A sealed pod carries 25 wafers of 300 mm between chip tools; this is its body. x, y from the wafers' axis (+y to the door), z from the underside; mm.

- Door 365×307, front y 166, centre z 165; lip seals at y 140.
- Door bolts, 24 wide at x ±129, y 147.2–155.4, reach 163.5 above and below its centre.
- Wafer supports enter from the front: 45° backs 154.25 from the axis, holes of 4.1 at (±169.5,130), z 74 and 254; tails at x ±99–101 end at y −123; clips at x ±146–152.5 catch the front edge of a slot in the breather's grille, y 25.
- Hoist flange: screws (±45,±48), z 316; 240 N up.
- Handles: tongues at y 39.7–56.3, x ±167.6–186.5, from z 294 up; 120 N each.
- Base: screws (±139,−72), (±22,16), (±22,76), z 9; clamp pulls 175 N down.
- Coupling grooves: screws (±75.2,52.3), (±131.8,91.7), (0,−73.5), (0,−142.5), z 9.5; ears 3 thick under that, with holes of 7.
- Card holder: M5, (±40,−177), z 130.
- Grommet bores: 19 at (±81,−141), 52 at (±130,16).
- Gas-tight, dissipative, self-draining; 70 °C washing; no bonding.
- 20,000 yearly.

Without bonding, a body in two halves would need a second long gasket beside the wafers. So this is one injection moulding. Its 3.5 mm walls open by 1 degree toward the door, and one deep core leaves through the front. Carbon-filled polycarbonate is dissipative and stays stiff at 70 °C.

The clamp pulls near the middle, while the grooves lie further out. Ribs about 10 mm deep under the floor join the base's four middle bosses to those of the grooves and carry the 175 N across. On the roof, cross ribs tie the flange's four posts, at 60 N each, to the sides.

Every screw hole is blind and leaves at least 2.5 mm of wall, so no thread opens into the wafer space.

The bolts would stand about 2.7 mm out of the door frame, so a raised pad surrounds each window.

Inside, four brackets a side back the wafer supports, and two pegs a side locate their fronts. All taper toward the door, to draw with the core. The roof falls toward the rear, where the cross rib at y −48 and the outer ribs at x ±66 would dam water up to 11 mm deep. So the ribs at x ±45 and ±66 each have a slit, 4 mm wide at y −38 and down to 0.2 mm above the roof, which lets the water off over the sides and leaves less than 0.4 mm. The cross ribs, which carry the hoist's pull, stay whole.

The model, in build123d:

```python
"""Shell."""

import math
from functools import cache
from build123d import *

DRAFT = 1
SLOPE = math.tan(math.radians(DRAFT))
CUT = Mode.SUBTRACT
ON_BASE = (Align.CENTER, Align.CENTER, Align.MIN)
PLAY = 0.2


def both(*places):
    """These places, and their mirror images across x = 0."""
    return [(side * x, y) for x, y in places for side in (1, -1)]


def symmetric(*half):
    """A whole outline from its right half."""
    return [*half, *((-x, y) for x, y in reversed(half) if x)]


def span(x0, x1, y0, y1):
    return [(x0, y0), (x1, y0), (x1, y1), (x0, y1)]


DATUM = -1.5
SLOTS = 25
PITCH = 10
FIRST_SLOT = DATUM + 44
SLOT_Z = [FIRST_SLOT + PITCH * i for i in range(SLOTS)]
PINS = [*both((115, 80)), (0, -120)]
FRONT, DOOR_Z, DOOR_W, DOOR_H = 166, DATUM + 166.5, 365, 307
KEY_X = 129
FLANGE_TOP = 337
FLANGE_UNDER = DATUM + 331
DRAIN_D = 4
PILOT_D = 3.6
INSERT_D = 6
INSERT_L = 6
BOSS_D = 10
PILOT_DEEP = 13
WALL, REAR, SIDE, FLOOR, ROOF, CORNER_R, EDGE_R = 3.5, -171, 163.5, 24, 300, 90, 8
STEP, LEDGE = 125, 140
FRAME_OUT = [(123, 158, 130, 10), (STEP, 177, 149.5, 18), (135, 177.5, 150, 18.5), (136.5, 189.5, 160.5, 30),
             (162, 190, 161, 30.5), (162.5, 195, 165, 35), (FRONT, 195, 165, 35)]
THROAT = [(126.5, 154.5, 126.5, 7), (128.5, 173.5, 146, 14.5), (LEDGE, 174, 146.5, 15)]
MOUTH = [(LEDGE, 185.5, 156.5, 26), (FRONT, 186, 157, 26.5)]
LEAD_IN = [(FRONT - 9, 182.5, 153.5, 24), (FRONT - 3, 185, 156, 26.5)]
GUIDES_X, GUIDES_Z, BOLT_PAD = 60, 100, (38, 17)
RAIL_X, RAIL_OUT, RAMP_END, RIB, RIB_Y, RIB_TOP, GUSSET_X, POST_X = 66, 6.5, -88, 2.6, 48, 314.5, 21, 45
FLANGE_POSTS, POST_Z, CONE_Z = both((POST_X, -RIB_Y), (POST_X, RIB_Y)), 316, 320
TICK_X, TICK_SHORT, TICK_LONG, DIMPLE_D, DIMPLE_FLAT, DIMPLE_DEEP = 62, 2.5, 5.5, 16, 10, 0.8
LUG_X, LUG_Z, LUG_TOP, LUG_HALF, LUG_WALL = 190, 294, 305, 12, 3.3
GROOVE_EAR = 34.5
GROOVE_EAR_Z = (6.5, 9.5)
SPIGOT_D = 6.85
GROOVES = [Location((0.9 * x, 0.9 * y, 0), math.degrees(math.atan2(y, x))) for x, y in PINS]
GROOVE_POSTS = [tuple((groove * Pos(way * GROOVE_EAR, 0)).position)[:2] for way in (-1, 1) for groove in GROOVES]
CLAMPS_Y = (0, 60)
CLAMP_REACH = 16
CLAMP_POST_X = 22
CLAMP_POSTS = [(CLAMP_POST_X, y + CLAMP_REACH) for y in CLAMPS_Y]
CORNER_POST, BASE_JOINT, FLOOR_RIB_Z = (139, -72), 9, 10.5
BASE_POSTS = both(CORNER_POST, *CLAMP_POSTS)
INLETS, INLET_D, INLET_BORE, INLET_TOP = both((81, -141)), 23, 19, 22
COLLAR_TOP = 7.5
SEAT_D = 15
BREATHERS = both((130, CLAMP_REACH))
BREATHER_D = 57
BREATHER_BORE = 52
BREATHER_TOP = 20.5
GRILLE = [span(-23.5, -15, -9, 9), span(-11, -2, -20, 20), span(2, 11, -20, 20), span(15, 23.5, -9, 9)]
COMB_WALL = 2
SET_DOWN = 151.75
V_DEEP = 0.5
BACKSTOP = SET_DOWN + V_DEEP
TAIL_X = 99
TAIL_Y = -123
BRACKET_Z, BRACKET_T, BRACKET_FRONT = (74, 134, 194, 254), 2.5, -98
EAR_Z = (BRACKET_Z[0], BRACKET_Z[-1])
PEG_X = 169.5
PEG_Y = 130
PEG_D = 4
BASE_RIBS = [span(112, 152, -58, -55.5), span(118, 120.5, -150, -58)]
CARD_Y = -177
CARD_X = 64
CARD_TOP = 225.5
CARD_SCREWS = both((40, 130))
DOOR_T = 22
DOOR_WALL = 3
ARM_W = 24
ARM_Z = DOOR_WALL + PLAY
ROLLER_D = 8
AXLE_Z = ROLLER_D / 2 + PLAY
BOLT_TOP = ARM_Z + AXLE_Z + ROLLER_D / 2
DOOR_BACK = FRONT - DOOR_T


def posts(places, d, start, end, mode=Mode.ADD, plane=Plane.XY, draft=DRAFT):
    """Round bosses or cored holes: d across at start, narrowing toward end."""
    high = abs(end - start)
    with Locations(*(plane.location * Location((x, y, start), (180 * (end < start), 0, 0)) for x, y in places)):
        if draft:
            Cone(d / 2, d / 2 - high * math.tan(math.radians(draft)), high, align=ON_BASE, mode=mode)
        else:
            Cylinder(d / 2, high, align=ON_BASE, mode=mode)


def holes(places, d, start, end, plane=Plane.XY):
    posts(places, d, start, end, CUT, plane, 0)


def pads(outlines, start, end, mode=Mode.ADD, plane=Plane.XY, r=0, draft=DRAFT):
    """Pads or pockets: these outlines at start, narrowing toward end."""
    with BuildSketch(plane.offset(start)) as sketch:
        for outline in outlines:
            add(Face(Wire.make_polygon(outline)))
        if r:
            fillet(sketch.vertices(), r)
    extrude(sketch.sketch, end - start, dir=plane.z_dir, taper=draft, mode=mode)


def around(places, w, h):
    return [span(x - w / 2, x + w / 2, y - h / 2, y + h / 2) for x, y in places]


def web(a, b, thick):
    """The outline of a straight rib from a to b."""
    side = (Vector(b) - Vector(a)).normalized().rotate(Axis.Z, 90) * thick / 2
    return [tuple(p)[:2] for p in (Vector(a) - side, Vector(b) - side, Vector(b) + side, Vector(a) + side)]


def paired(*outlines):
    return [[(side * x, y) for x, y in outline][::side] for outline in outlines for side in (1, -1)]


def frame(rows):
    """A stretch of the door frame, through its sections."""
    with BuildPart() as part:
        for y, w, h, r in rows:
            with BuildSketch(Plane.XZ.offset(-y)), Locations((0, DOOR_Z)):
                RectangleRounded(2 * w, 2 * h, r)
        loft(ruled=True)
    return part.part


def opening(y):
    return (y - REAR) * SLOPE


def dimple(plane):
    """A hollow in which a sprue is cut off, under the face round it."""
    with Locations(plane.location * Pos(0, 0, -DIMPLE_DEEP)):
        Cone(DIMPLE_FLAT / 2, DIMPLE_D / 2, DIMPLE_DEEP, align=ON_BASE, mode=CUT)


def tub(inset, front):
    """The shell's body, or with an inset the room in it."""
    back, grow = REAR + inset, opening(front)
    with BuildPart() as part:
        with BuildSketch() as plan:
            Polygon(*symmetric((SIDE - inset, back), (SIDE - inset + grow, front)), align=None)
            fillet(plan.vertices().group_by(Axis.Y)[0], CORNER_R - inset)
        extrude(amount=FLANGE_TOP)
        split(bisect_by=Plane((0, REAR, ROOF - inset), z_dir=(0, SLOPE, -1)))
        split(bisect_by=Plane((0, REAR, FLOOR + inset), z_dir=(0, SLOPE, 1)))
        rims = part.faces().sort_by(Axis.Z)
        fillet([e for f in (rims[0], rims[-1]) for e in f.edges() if e.center().Y < front - 1], EDGE_R - inset)
    return part.part


@cache
def shell_room():
    with BuildPart() as part:
        add([tub(WALL, STEP + 2 * WALL), frame(THROAT), frame(MOUTH)])
    return part.part


def roof_rib(at, angle, profile, r, thick=RIB):
    """A drafted rib on the roof, from its side view; the profile's top corners are rounded."""
    foot = min(z for _, z in profile)
    with BuildPart() as part:
        with BuildSketch(Plane.XZ) as side:
            Polygon(*profile, align=None)
            fillet(side.vertices().filter_by(lambda v: v.Y > ROOF + 1), r)
        extrude(amount=thick, both=True)
        pads(around([(0, 0)], 4 * SIDE, thick), foot, FLANGE_UNDER, Mode.INTERSECT)
    return Location(at, angle) * part.part


def backstop_reach(out):
    """x - y on the 45 degree plane that lies BACKSTOP + out from the wafers' axis."""
    return (BACKSTOP + out) * math.sqrt(2)


def bracket():
    """A shelf in the right rear corner; the backstop bears on its slanted edge, and the support's tail stands in its slot."""
    reach, inner, outer = backstop_reach(COMB_WALL), TAIL_X - PLAY / 2, TAIL_X + COMB_WALL + PLAY / 2
    plan = [(inner - 7, REAR), (SIDE, REAR), (SIDE, BRACKET_FRONT), (reach + BRACKET_FRONT, BRACKET_FRONT), (outer, outer - reach), (outer, TAIL_Y - 0.5),
            (inner, TAIL_Y - 0.5), (inner, TAIL_Y + 3), (inner - 2, TAIL_Y + 5), (inner - 6, TAIL_Y + 5)]
    with BuildPart() as part:
        pads([span(0, 2 * SIDE, -BRACKET_T / 2, BRACKET_T / 2)], -REAR - WALL, -BRACKET_FRONT, plane=Plane.XZ, draft=0.5)
        pads([plan], -BRACKET_T, BRACKET_T, Mode.INTERSECT, draft=0)
        add(Pos(0, 0, -DOOR_Z) * tub(WALL / 2, STEP), mode=Mode.INTERSECT)
    return part.part


def floor_ribs():
    """The right half of the ribs that carry the clamp's pull from the base's middle bosses to the grooves and the walls."""
    (centre, front), (inner, _, rear, outer, _, back) = CLAMP_POSTS, GROOVE_POSTS
    x, y = BREATHERS[0]
    wall, sill = SIDE - 3, STEP + 1
    runs = [[(front[0], sill), front, centre, (centre[0], rear[1]), (18, back[1]), (18, REAR + EDGE_R)], [(-1, front[1]), front, inner, (inner[0], sill)],
            [(-1, y), (x - BREATHER_BORE / 2, y)], [centre, inner, (x - 19, y + 19)], [rear, (BASE_RIBS[1][0][0] - 3, rear[1])],
            [back, (18, back[1])], [(outer[0], sill), outer, (wall, outer[1])]]
    with BuildPart() as ribs:
        for run in runs:
            for a, b in zip(run, run[1:]):
                pads([web(a, b, RIB + PLAY)], FLOOR + 2, FLOOR_RIB_Z)
    return ribs.part


@cache
def make_shell():
    sunk, mid_roof = ROOF - WALL, ROOF + 1
    with BuildPart() as shell:
        add([tub(0, STEP + 2), frame(FRAME_OUT)])
        # Roof: two cross ribs, the rails' ramps, gussets, and the bosses under the flange
        for y in (-RIB_Y, RIB_Y):
            x = SIDE + opening(y) - 1
            add(roof_rib((0, y, 0), 0, symmetric((x, sunk - 2), (x - 1, RIB_TOP)), 11))
        for side in (1, -1):
            add(roof_rib((side * RAIL_X, 0, 0), 90, [(REAR - RAIL_OUT + 1, sunk - 3), (RIB_Y + 40, sunk - 3), (RIB_Y + 8, RIB_TOP - 1),
                                                     (RAMP_END, RIB_TOP - 1), (REAR - RAIL_OUT + 2, ROOF + 3)], 4, 3.2))
            add(roof_rib((side * (RAIL_X + 6), -RIB_Y, 0), -90 + side * 45, [(0, sunk), (44, sunk), (42, mid_roof), (4, RIB_TOP - 1.5), (0, RIB_TOP - 1.5)], 1))
            add(roof_rib((side * RAIL_X, REAR + 3, 0), 90 + side * 90, [(0, sunk - 1), (12, sunk - 1), (11, ROOF + 4), (0, ROOF + 4)], 3))
            add(roof_rib((side * POST_X, 0, 0), 90, symmetric((RIB_Y, sunk), (RIB_Y, POST_Z - PLAY)), 1))
            for x in (GUSSET_X, POST_X):
                add(roof_rib((side * x, -RIB_Y, 0), -90, [(0, sunk), (48, sunk), (46, mid_roof), (10, RIB_TOP - 0.5), (0, RIB_TOP - 0.5)], 1))
        posts(FLANGE_POSTS, BOSS_D + 0.5, sunk, POST_Z)
        holes(FLANGE_POSTS, PILOT_D, POST_Z, POST_Z - PILOT_DEEP)
        posts([(0, 0)], 19, sunk, CONE_Z - PLAY)
        posts([(0, 0)], 14, CONE_Z, ROOF + opening(0), CUT)
        pads(around([(0, -8)], DRAIN_D, 8), CONE_Z, ROOF + opening(0), CUT)
        # Slits through the lengthwise ribs let water off over the sides
        pads(around(both((POST_X, 10 - RIB_Y), (RAIL_X, 10 - RIB_Y)), 2 * RIB, DRAIN_D), POST_Z, ROOF + opening(10 - RIB_Y) + PLAY, CUT)
        # Rear: rails, bosses and lugs for the card holder, slot ticks, and a dimple round the gate
        pads(around(both((RAIL_X, (FLOOR + ROOF) / 2)), 4, ROOF - FLOOR - 4), -REAR - 3, -REAR + RAIL_OUT, plane=Plane.XZ, r=1.5, draft=2)
        posts(CARD_SCREWS, INSERT_D + 6, -REAR - 1, -CARD_Y, plane=Plane.XZ)
        holes(CARD_SCREWS, INSERT_D, -CARD_Y, -CARD_Y - INSERT_L - 1, Plane.XZ)
        pads(paired(span(CARD_X - 4.5, RAIL_X - 1, CARD_TOP + 1, CARD_TOP + 3.5)), -REAR - 1, -REAR + RAIL_OUT - 0.5, plane=Plane.XZ)
        pads(paired(*(span(TICK_X - (TICK_SHORT if (i + 1) % 5 else TICK_LONG), TICK_X, z - 0.5, z + 0.5) for i, z in enumerate(SLOT_Z))),
             -REAR, -REAR - 0.4, CUT, Plane.XZ, draft=0)
        dimple(Plane.XZ.offset(-REAR).shift_origin((0, REAR, DOOR_Z)))
        # Sides: a loop for the top of each handle
        with BuildPart(mode=Mode.PRIVATE) as lug:
            pads([span(SIDE - 8, LUG_X, RIB_Y - LUG_HALF, RIB_Y + LUG_HALF)], LUG_Z, LUG_TOP, r=5)
            pads([span(SIDE - 20, LUG_X - LUG_WALL + 0.1, RIB_Y - LUG_HALF + LUG_WALL, RIB_Y + LUG_HALF - LUG_WALL)], LUG_TOP, LUG_Z, CUT, r=2)
        add([lug.part, lug.part.mirror(Plane.YZ)])
        # Floor: ribs, screw bosses, bosses with spigots for the grooves, and sockets for inlets and breathers
        add([right := floor_ribs(), right.mirror(Plane.YZ)])
        posts(BASE_POSTS, BOSS_D - 0.5, FLOOR + 2, BASE_JOINT)
        posts(GROOVE_POSTS, BOSS_D, FLOOR + 2, GROOVE_EAR_Z[1])
        posts(GROOVE_POSTS, SPIGOT_D, GROOVE_EAR_Z[1], GROOVE_EAR_Z[0] + PLAY, draft=0)
        for x, y in BASE_POSTS + GROOVE_POSTS:
            posts([(x, y)], PILOT_D + 0.15, GROOVE_EAR_Z[0], FLOOR - opening(y) + 0.8, CUT, draft=0.6)
        for places, d, bore, top in ((INLETS, INLET_D, INLET_BORE, INLET_TOP), (BREATHERS, BREATHER_D, BREATHER_BORE, BREATHER_TOP)):
            posts(places, d + 0.5, FLOOR + 2, COLLAR_TOP, draft=0.5)
            posts(places, bore + 0.1, COLLAR_TOP, top, CUT, draft=0.5)
        holes(INLETS, SEAT_D + PLAY, INLET_TOP, FLOOR + 5)
        for place in BREATHERS:
            pads(GRILLE, BREATHER_TOP, FLOOR + 2, CUT, Plane(place), draft=0)
        # Frame: a raised seat round each bolt window
        window = DOOR_BACK + ARM_Z - 1.5, DOOR_BACK + BOLT_TOP + 0.05
        top = FRAME_OUT[-1][2]
        for way in (1, -1):
            pads(around(both((KEY_X, sum(window) / 2)), *BOLT_PAD), DOOR_Z + way * (top - 6), DOOR_Z + way * top, r=2, draft=3)
            pads(paired(span(KEY_X - ARM_W / 2 - 2, KEY_X + ARM_W / 2 + 2, *window)), DOOR_Z + way * top, DOOR_Z + way * (top - 10), CUT, draft=0)
        add(shell_room(), mode=CUT)
        # Inside: bevelled ribs that centre the door, the lower ones closest, since it rests on them; brackets and pegs for the wafer supports
        x, z = (size / 2 - (FRONT - LEDGE) * SLOPE + PLAY for size in (DOOR_W, DOOR_H))
        pads(paired(*(span(x, x + 5, DOOR_Z + way * GUIDES_Z - 1.5, DOOR_Z + way * GUIDES_Z + 1.5) for way in (1, -1)),
                    *(span(GUIDES_X - 1.5, GUIDES_X + 1.5, DOOR_Z + way * z + PLAY / 2, DOOR_Z + way * (z + 5)) for way in (1, -1))),
             -LEDGE, -FRONT + 3, plane=Plane.XZ)
        add(frame(LEAD_IN), mode=CUT)
        with Locations(*((0, 0, z) for z in BRACKET_Z)):
            add([right := bracket(), right.mirror(Plane.YZ)])
        posts(both(*((PEG_X, z) for z in EAR_Z)), PEG_D, -STEP - 2, -PEG_Y - 4, plane=Plane.XZ)
    return shell.part


result = make_shell()
```
